- Two of these, one turned over, hold the root of a quadcopter's folding arm between two frame plates.
- Datum: the pivot's axis where it crosses the tube's axis.
- Tube: 25 mm outside, sawn off 22 mm behind the pivot.
- Plates: inner faces 15 mm above and below the tube's axis, each plate 2 mm thick.
- Pivot: a 5.95 mm post, on which the arm turns by hand.
- Lock: an M5 carriage bolt 31 mm behind the pivot, drawn tight through plates and root. Its square neck, up to 5.48 across and 4.1 long, starts at the upper plate's outer face. The bolt must stay in place while its knob is slack.
- Two 3 mm leads and one 2 mm lead leave the tube's end past the bolt.
- Load: 20 N upward, 268 mm from the pivot.
- 16,000 a year.

At 16,000 a year one mould should make both halves. Each half therefore has screw seats on one side and pilot holes on the other, and four screws close a pair. PA6-GF30 gives the stiffness for a 2.2 mm shell round the tube.

The load puts 20 × 268 / 31 = 173 N on the lock. A flat spine 12.4 mm wide at its base bears on the plate from the pivot to the lock. The boss round the bolt stops 0.1 mm short of the split, while the shell stops 0.2 mm short. The halves grip the tube first, and the lock then closes the boss solid.

The pivot hole is reamed to 6 mm, because the arm turns on the post. The neck's pocket is 5.6 mm square, with four crush ribs to keep the bolt. DIN 603 lets an M5 neck be as thin as 4.52 mm. Between ribs 4.98 mm apart, which suit a 5 mm neck, that one would sit 0.46 mm loose and could slip out while the knob is slack. The ribs therefore stand 4.4 mm apart, and are only 0.6 mm wide so that the thickest neck still crushes them. They also keep away from the middle of the sides, where the bolt's 5 mm thread passes first and would shave them back. Two on each of two opposite sides, 1.7 mm either way from the middle, stand at least 2.6 mm from the bolt's axis and clear the thread's 2.5 mm radius. Behind the tube a rounded lip guards the leads from the sawn edge, and the sides are open beside the boss to let them out.

The model, in CadQuery:

```python
"""Root half. Two alike clamp the tube: each has screw seats on one side and pilot holes on the other."""

import math
import cadquery as cq


def tan(degrees):
    return math.tan(math.radians(degrees))


DRAFT, SHUT_OFF, LEAD_IN = 1, 3, 0.3
TAPPING_CLEAR = 2.4
TAPPING_PILOT = 1.8
PLATE_T = 2
PLATE_GAP = 30
DECK = PLATE_GAP / 2 + PLATE_T
TUBE_D = 25
CLAMP_GAP = 0.4  # between two halves that are drawn shut on a tube
LUG_Y, LUG_D, LUG_H = 16.8, 6.2, 4.5  # screw lugs
LUG_DEEP, PILOT_DEEP = 7.5, 6.2
ROOT_IN, ROOT_OUT, ROOT_R, ROOT_TOP = -22, 16, 14.7, PLATE_GAP / 2  # a root fills the gap between the plates
ROOT_LUGS, ROOT_FLANGE, ROOT_SPINE, ROOT_LIP_R = (-15, 9), 2.4, 12.4, 10.3  # the lip keeps the leads off the tube's sawn end
ROOT_TAIL, ROOT_WEB_Z, LOCK_BOSS, LOCK_PAD, LOCK_GAP = -39, 8, 9.6, 13, 0.2  # the shell's crown runs on as a web that carries the lock
PIVOT_BORE = 6
PIVOT_CORE = 5.7
LOCK_X = -31
LOCK_D = 5
LOCK_NECK = 3.5
NECK_POCKET = 5.6
NECK_GRIP = 4.4  # between opposite crush ribs; the thinnest neck of DIN 603 is 4.52 across
NECK_RIB, NECK_RIB_Y = 0.6, 1.7  # the ribs' width, and how far they stand from the middle, clear of the bolt's thread
LOCK_BORE = LOCK_D + 0.2
LOCK_POCKET_Z = DECK - LOCK_NECK - 0.7


def post(x, y, d, z0, z1, draft=DRAFT):
    """A round post, d across at z0, that narrows toward z1."""
    height = abs(z1 - z0)
    start, way = cq.Vector(x, y, z0), cq.Vector(0, 0, math.copysign(1, z1 - z0))
    if not draft:
        return cq.Solid.makeCylinder(d / 2, height, start, way)
    return cq.Solid.makeCone(d / 2, d / 2 - height * tan(draft), height, start, way)


def mouth(x, y, d, z, way):
    """The lead-in of a bore that starts at z and goes that way."""
    return post(x, y, d + 2 * LEAD_IN + 1, z - way * 0.5, z + way * (LEAD_IN + 0.2), 45)


def block(x0, x1, y0, y1, z0, z1, draft):
    """A block that has these sizes at z0 and narrows toward z1."""
    lean = abs(z1 - z0) * tan(draft)
    return (
        cq.Workplane("XY", origin=((x0 + x1) / 2, (y0 + y1) / 2, z0))
        .rect(x1 - x0, y1 - y0)
        .workplane(offset=z1 - z0)
        .rect(x1 - x0 - 2 * lean, y1 - y0 - 2 * lean)
        .loft(ruled=True)
    )


def root_room():
    """The tube's bed with its lip, the leads' windows and the holes, which open toward the split."""
    bed, bead = TUBE_D / 2, ROOT_LIP_R + 1
    bulge = 1.01 - math.sqrt(1.01**2 - 1)
    return (
        cq.Workplane("XZ")
        .moveTo(ROOT_TAIL - 3, 0)
        .lineTo(ROOT_TAIL - 3, -bed)
        .lineTo(ROOT_IN - 2.7, -bed)
        .lineTo(ROOT_IN - 2.3, -bead)
        .threePointArc((ROOT_IN - 1.3, -bead + bulge), (ROOT_IN - 0.3, -bead))
        .lineTo(ROOT_IN - 0.1, -bed)
        .lineTo(ROOT_OUT + 5, -bed)
        .lineTo(ROOT_OUT + 5, 0)
        .close()
        .revolve(360, (0, 0, 0), (1, 0, 0))
        .union(block(ROOT_TAIL - 5, ROOT_IN - 3.2, -25, 25, -1, ROOT_WEB_Z, SHUT_OFF))
        .cut(lock_boss())
        .union(post(LOCK_X, 0, LOCK_BORE, LOCK_POCKET_Z, -1, -DRAFT / 2))
        .union(post(0, 0, PIVOT_CORE, 0, ROOT_TOP, 0))
        .union(cq.Workplane("XY").pushPoints([(x, LUG_Y) for x in ROOT_LUGS]).circle(TAPPING_CLEAR / 2).extrude(LUG_H))
        .union(cq.Workplane("XY").pushPoints([(x, -LUG_Y) for x in ROOT_LUGS]).circle(TAPPING_PILOT / 2).extrude(PILOT_DEEP))
    )


def lock_boss():
    """Stops just short of the split: the halves grip the tube first, and the knob then closes them solid."""
    return (
        cq.Workplane("XZ")
        .polyline([(0, 0), (LOCK_BOSS / 2, 0), (LOCK_BOSS / 2 + 0.15, 7), (LOCK_PAD / 2, 11), (LOCK_PAD / 2 + 0.1, 13), (0, 13)])
        .close()
        .revolve(360, (0, 0, 0), (0, 1, 0))
        .translate((LOCK_X, 0, 0))
    )


def neck_pocket():
    """Four crush ribs grip the bolt's square neck."""
    half, tip = NECK_POCKET / 2, NECK_GRIP / 2
    pocket = block(LOCK_X - half, LOCK_X + half, -half, half, ROOT_TOP, LOCK_POCKET_Z, DRAFT / 2)
    for x0, x1 in ((tip, half + 1), (-half - 1, -tip)):
        for y in (NECK_RIB_Y, -NECK_RIB_Y):
            pocket = pocket.cut(block(LOCK_X + x0, LOCK_X + x1, y - NECK_RIB / 2, y + NECK_RIB / 2, LOCK_POCKET_Z, ROOT_TOP, DRAFT / 2))
    return pocket


def root_moulding():
    half = cq.Workplane("YZ", origin=(ROOT_TAIL - 1, 0, 0)).circle(ROOT_R).extrude(ROOT_OUT - ROOT_TAIL + 2)
    spine = (
        cq.Workplane("XY", origin=((LOCK_X + ROOT_OUT) / 2, 0, 0))
        .slot2D(ROOT_OUT - LOCK_X + ROOT_SPINE, ROOT_SPINE)  # bears on the centre plate
        .extrude(ROOT_TOP, taper=DRAFT)
    )
    half = half.union(spine).union(block(*ROOT_LUGS, -LUG_Y - 1, LUG_Y + 1, 0, ROOT_FLANGE, DRAFT))
    for x in ROOT_LUGS:
        for side, height in ((1, LUG_H), (-1, LUG_DEEP)):
            half = half.union(post(x, side * LUG_Y, LUG_D, 0, height))
    return (
        half.intersect(block(ROOT_TAIL, ROOT_OUT, -30, 30, CLAMP_GAP / 2, 20, DRAFT))
        .union(post(LOCK_X, 0, LOCK_PAD, LOCK_GAP / 2, 1, 0))
        .cut(root_room())
        .cut(mouth(0, 0, PIVOT_BORE, ROOT_TOP, -1))
        .cut(neck_pocket())
    )


result = root_moulding().cut(post(0, 0, PIVOT_BORE, -1, ROOT_TOP + 1, 0))  # reamed
```
